A football table needs a board to close each end below its deck, behind the goal. Measured from the table's middle and the height of its rods, the deck's underside is at z 6 and its outer edge at x 710; the side walls are 730 mm apart and end in a curve that reaches x 751 at z −91. A ramp for scored 35 mm balls rises toward the panel and ends at x 729, z −107, and no ball may escape between them. The deck is glued along the panel's top and holds it sideways; a person leaning there puts up to 800 N on it. Two 6 mm dowels join each end to the side wall, standing 16 mm out of it. The yearly need is 4,000.

The deck ends at x 710 but the ramp runs on to x 729, so the panel leans outward by 21° toward its foot. At 104 mm wide, it stops about 13 mm from the ramp's end, too little for a 35 mm ball, and its foot stays inside the curve of the side walls.

It is sawn from 12 mm beech-veneered MDF, as one section 730 mm long. The top edge is cut at the angle of the lean, so it lies flat under the deck for gluing. As a beam, it sees at most 800 N x 730 / 4 = 146 Nm, which gives less than 7 MPa over its 104 mm depth.

The dowel holes are jig-drilled into the ends, 17 mm deep, so that a dowel never bottoms before the joint closes. They are centred in the thickness, with 3 mm of board on each side.

The model, in OpenSCAD:

```openscad
/*
End panel, drawn upright, with x outward and z up.

The origin is the middle of its top outer edge, which lies at x 710, z 6 in the table.
There the panel is turned about that edge by END_LEAN, its foot outward.
*/

$fn = 96;
eps = 0.01;

INNER = 365;
DOWEL_D = 6;
DOWEL_IN = 16;
END_T = 12;
END_W = 104;
END_LEAN = 21;
END_DOWELS = [28, 78];

// Dowel holes in both ends of a board that spans the cabinet along y.
module end_dowels(places) {
    for (side = [0, 1], p = places)
        mirror([0, side, 0])
            translate([p[0], INNER + eps, p[1]])
                rotate([90, 0, 0])
                    cylinder(h = DOWEL_IN + 1 + eps, d = DOWEL_D);
}

END_PINS = [for (z = END_DOWELS) [-END_T / 2, -z]];
END_SECTION = [[0, 0], [-END_T, END_T * tan(END_LEAN)], [-END_T, -END_W], [0, -END_W]];

module panel() {
    difference() {
        rotate([90, 0, 0])
            linear_extrude(height = 2 * INNER, center = true)
                polygon(END_SECTION);
        end_dowels(END_PINS);
    }
}

panel();
```
